Upper half of a toy gearmotor's case. Datum: middle of the output shaft, which lies along Y; Z is up. The lower half meets it at z = 0, held by 2.2 mm screws from below at (-16.4, -11.6), (-32, 3.2) and (-55, -11.2), tips at z = 5.6.

Output necks of 9.2 mm turn in the case between shoulders at y = -8.2 and -5.6, and at 10.0 and 11.8. They belong to a disc in front and a cap behind, both 23.8 mm across, with their faces at y = -15.2 and 15.2; pins pushed into the disc reach back to y = -7.3. Gear pins of 1.5 × 12 mm lie at x = -12.25, -22.75 and -33.25, and a can 12 mm high, 10 mm wide and 20 mm long at x = -43.75. The gears reach 10.1 mm from their axes. A board 20 mm high stands at y = 7.7, with a jack 10.8 mm high facing out at x = -63.

A box above (underside z = 12) is pinned upright at (-40, -19.5), a frame (plane y = -31.5) level at x = -48, z = 8. The pins are 4.8 mm, with 5.2 mm lips opening 7.1 mm in. Stall torque is 0.29 N m. Indoors, 10,000 a year.

Everything turns on the plane z = 0, so the case parts there. Its halves clamp the can and gear pins, and the output necks turn in its walls without further bearings. The skin is 1.3 mm thick with an outer radius of 11.9 mm: 0.1 mm under the box, and clear of the gears inside. The neck holes are 9.4 mm, for 0.2 mm of play.

Ribs from the roof become pedestals for the gear pins, a cradle for the can and slots for the board.

Two lugs on the front side take the pins. The further pin, 48 mm from the shaft, would hold the stall torque alone with 290/48 = 6 N, and the nearer with 7 N, so ABS suffices. The lugs are hollow behind each hole, so that the pins' lips can open.

Three screw bosses end in 0.8 mm spigots that locate the lower half. It is injection moulded: the core forms the whole inside, and one slide the level pin hole.

CAD program (CadQuery, mm):

```python
"""Motor upper case."""

import math
import cadquery as cq

PITCH = 8
BEAM_T = 7.8
HOLE_D, HOLE_L, SINK_D = 4.85, 6.2, 6.2  # standard brick pin hole: bore at its waist, length between the counterbores, counterbore
CROSSWISE_SINK_D = 6  # keeps 0.9 of wall over a crosswise hole
DRAFT = 0.7
CORE_DRAFT = 1
PORT_PLAY = 0.2
PILOT_D = 1.8
BOSS_D = 4.6
JACK_W = 10.8
JACK_H = 15
CASE_R = 11.9
CASE_WALL = 1.3
CASE_L, CASE_W, CASE_SHOULDER_X = 64, 30.4, -12.4
NOSE_FRONT, NOSE_REAR = 7.1, 11.5  # the front leaves a pin's whole length behind the disc's face
HUB_LUG, FRAME_LUG, LUG_W, LUG_WALL = (-40, -19.5), (-48, -27.5, 8), 8, 1.2  # the middles of their pin holes
LUG_CORE_AT, LUG_CORE_D = (-43.2, -16), 1.5  # coring between the lugs
CASE_SCREWS = [(-16.4, -11.6), (-32, 3.2), (-55, -11.2)]
SPIGOT_H = 0.8
MOTOR_PINION, CLUSTER_WHEEL, OUTPUT_GEAR = (0.5, 10, 0.3, 0.06), (0.5, 32, -0.3, 0.06), (0.5, 39, -0.3, 0.06)
WHEEL_W = 3
PINION_W = 5
STAGE_STEP = 4.5
FIRST_STAGE_Y = -12.5
GEAR_PIN_D, GEAR_PIN_L, PEDESTAL = 1.5, 12, (3.6, 2.8)
JOURNAL_D = 9.2
JOURNAL_PLAY = 0.2
CAN_MOTOR = (10, 12, 20)
CAN_MOTOR_Y = -9
DRIVER_X, DRIVER_H, DRIVER_Y, DRIVER_T = (-62.4, -4.6), 20, 7.7, 1


def slope(height, angle=DRAFT):
    return height * math.tan(math.radians(angle))


def centres(first, second):
    return first[0] * (first[1] + second[1]) / 2


LAST_X = -centres(MOTOR_PINION, OUTPUT_GEAR)
STAGE_X = [LAST_X - n * centres(MOTOR_PINION, CLUSTER_WHEEL) for n in (2, 1, 0)]
STAGE_Y = [FIRST_STAGE_Y + n * STAGE_STEP for n in range(3)]
ROTOR_X = STAGE_X[0] - centres(MOTOR_PINION, CLUSTER_WHEEL)


def turned(points):
    """A solid of revolution about Z from (radius, height) points."""
    return cq.Workplane("XZ").polyline(points).close().revolve(360, (0, 0, 0), (0, 1, 0))


def post(diameter, height, draft=DRAFT):
    """A round boss or core pin that narrows as it rises from z = 0."""
    return turned([(0, 0), (diameter / 2, 0), (diameter / 2 - slope(height, draft), height), (0, height)])


def block(length, width, height, draft=DRAFT):
    """A rib or pocket that narrows as it rises from z = 0."""
    return cq.Workplane("XY").rect(length, width).extrude(height, taper=draft)


def hung(solid, x, y, z):
    """The solid upside down, hanging from the given point."""
    return solid.rotate((0, 0, 0), (1, 0, 0), 180).translate((x, y, z))


def pin_hole():
    """The standard pin hole along Z, with a counterbore at its upper end."""
    bore, sink, half = HOLE_D / 2, SINK_D / 2, HOLE_L / 2
    return turned([
        (0, PITCH / 2),
        (sink, PITCH / 2),
        (sink - slope(PITCH / 2 - half, CORE_DRAFT), half),
        (bore + slope(half), half),
        (bore, 0),
        (bore + slope(half), -half),
        (0, -half),
    ])


def case_body(inset=0):
    """The upper half of the motor's skin, or the same set in by so much."""
    r = CASE_R - inset
    front, rear, wide, shoulder, tail = inset - NOSE_FRONT, NOSE_REAR - inset, CASE_W / 2 - inset, CASE_SHOULDER_X - inset, inset - CASE_L
    plan = (
        cq.Sketch()
        .polygon([(tail, -wide), (shoulder, -wide), (shoulder, front), (2 * CASE_R, front), (2 * CASE_R, rear), (shoulder, rear),
                  (shoulder, wide), (tail, wide), (tail, -wide)])
        .vertices("<Y or >Y")
        .fillet(2 - inset)
    )
    side = cq.Workplane("XZ").center(-CASE_L, 0).slot2D(2 * CASE_L + 2 * r, 2 * r).extrude(CASE_W, both=True)
    return cq.Workplane("XY").placeSketch(plan).extrude(2 * CASE_R, taper=DRAFT).intersect(side)


def case_window():
    """The upper half of the opening for the jack."""
    return block(2 * CASE_WALL, JACK_H + 2 * PORT_PLAY + 0.5, JACK_W / 2 + PORT_PLAY, draft=3).translate(
        (-CASE_L + CASE_WALL / 2, DRIVER_Y - JACK_H / 2, 0))


def case_half():
    """What both halves share, as the upper one: shell, pedestals for the gear pins, the can's cradle and the board's slots."""
    depth = CASE_R - CASE_WALL / 2
    can_w, can_d, can_l = CAN_MOTOR
    ribs = [(x, y + edge, *PEDESTAL) for x, y in zip(STAGE_X, STAGE_Y) for edge in (-0.2 - PEDESTAL[1] / 2, WHEEL_W + PINION_W + 0.2 + PEDESTAL[1] / 2)]
    ribs[0] = (STAGE_X[0], STAGE_Y[0] - 1.1, PEDESTAL[0], 1.8)
    ribs += [(ROTOR_X, CAN_MOTOR_Y + y, can_w + 2.6, 1.2) for y in (3.5, 13)]
    ribs += [(ROTOR_X - can_w / 2 + 0.1, CAN_MOTOR_Y - 0.7, 2.4, 1.2), (ROTOR_X - can_w / 2 + 1.2, CAN_MOTOR_Y + can_l + 1.8, 1.2, 3.4)]
    ribs += [(CASE_SCREWS[0][0] + 1.6, CASE_SCREWS[0][1] - 1.3, 3, 2.4)]  # it fills the corner in front of the first screw's boss

    half = case_body().cut(case_body(CASE_WALL))
    for x, y, length, width in ribs:
        half = half.union(hung(block(length + 2 * slope(depth), width + 2 * slope(depth), depth), x, y, depth))
    for x in (DRIVER_X[0] + 8, DRIVER_X[1] - 14):
        half = half.union(hung(block(1.2, DRIVER_T + 2.6, depth - DRIVER_H / 2 + 1), x, DRIVER_Y + DRIVER_T / 2, depth))

    board = block(DRIVER_X[1] - DRIVER_X[0] + 0.2, DRIVER_T + 0.3, DRIVER_H / 2 + 0.1)
    half = half.cut(board.translate((sum(DRIVER_X) / 2, DRIVER_Y + DRIVER_T / 2, 0)))

    can_plane = cq.Workplane("XZ", origin=(ROTOR_X, CAN_MOTOR_Y, 0))
    flats = can_plane.rect(can_w, can_d).extrude(-can_l, combine=False)
    can = cq.Workplane("XZ", origin=(ROTOR_X, CAN_MOTOR_Y, 0)).circle(can_d / 2).extrude(-can_l).intersect(flats)
    half = half.cut(can)

    for x, y in zip(STAGE_X, STAGE_Y):
        middle = (x, y + (WHEEL_W + PINION_W) / 2 + pin_shift(y), 0)
        half = half.cut(cq.Workplane("XZ", origin=middle).circle(GEAR_PIN_D / 2).extrude((GEAR_PIN_L + 0.2) / 2, both=True))
    half = half.cut(cq.Workplane("XZ").circle((JOURNAL_D + JOURNAL_PLAY) / 2).extrude(CASE_W / 2, both=True))
    return half.cut(case_window())


def pin_shift(y):
    """The first gear's pin sits further back, to keep the front wall whole."""
    return 0.6 * (y == FIRST_STAGE_Y)


def lug_hollows():
    """The rooms under the lugs, into which the pins' lips spring."""
    (hub_x, hub_y), (x, y, z) = HUB_LUG, FRAME_LUG
    width, nose, root = LUG_W - 2 * LUG_WALL, y - BEAM_T / 2 + CASE_WALL, -CASE_W / 2
    rooms = post(width, CASE_R - (BEAM_T + HOLE_L) / 2).translate((hub_x, hub_y, 0))
    for start, height in ((nose, z - HOLE_D / 2 - CASE_WALL), (y + HOLE_L / 2, CASE_R - LUG_WALL)):
        rooms = rooms.union(block(width, root - start, height).translate((x, (start + root) / 2, 0)))
    return rooms.union(post(LUG_CORE_D, CASE_R - CASE_WALL).translate((*LUG_CORE_AT, 0)))


depth = CASE_R - CASE_WALL / 2
(hub_x, hub_y), (x, y, z) = HUB_LUG, FRAME_LUG
nose, root = y - BEAM_T / 2, CASE_WALL / 2 - CASE_W / 2

# one is pinned into the frame, the other under the box above
lugs = (
    cq.Workplane("XY")
    .moveTo(x - LUG_W / 2, root)
    .lineTo(x - LUG_W / 2, nose)
    .lineTo(x + LUG_W / 2, nose)
    .lineTo(x + LUG_W / 2, hub_y - LUG_W / 2)
    .lineTo(hub_x + LUG_W / 2 - HOLE_L / 2, hub_y - LUG_W / 2)
    .tangentArcPoint((HOLE_L / 2, HOLE_L / 2), relative=True)
    .lineTo(hub_x + LUG_W / 2, root)
    .close()
    .extrude(CASE_R, taper=DRAFT)
)

case = (
    case_half()
    .union(lugs)
    .cut(lug_hollows())
    .cut(pin_hole().translate((hub_x, hub_y, CASE_R - BEAM_T / 2)))  # the hollow is the lower counterbore
    .copyWorkplane(cq.Workplane("XZ", origin=(x, nose, z)))
    .pushPoints([(0, 0)])
    .cboreHole(HOLE_D, CROSSWISE_SINK_D, (BEAM_T - HOLE_L) / 2, BEAM_T)
)
for at in CASE_SCREWS:
    case = case.union(hung(post(BOSS_D + 0.4, depth), *at, depth))
    case = case.union(hung(post(BOSS_D - 0.6, depth + SPIGOT_H), *at, depth))
# a web to the front wall
case = case.union(hung(block(BOSS_D - 0.8, CASE_WALL + 0.5, depth), CASE_SCREWS[2][0], CASE_SCREWS[2][1] - BOSS_D / 2 - 0.2, depth))
for at in CASE_SCREWS:
    case = case.cut(post(PILOT_D, CASE_R - CASE_WALL).translate((*at, -SPIGOT_H)))

result = case
```
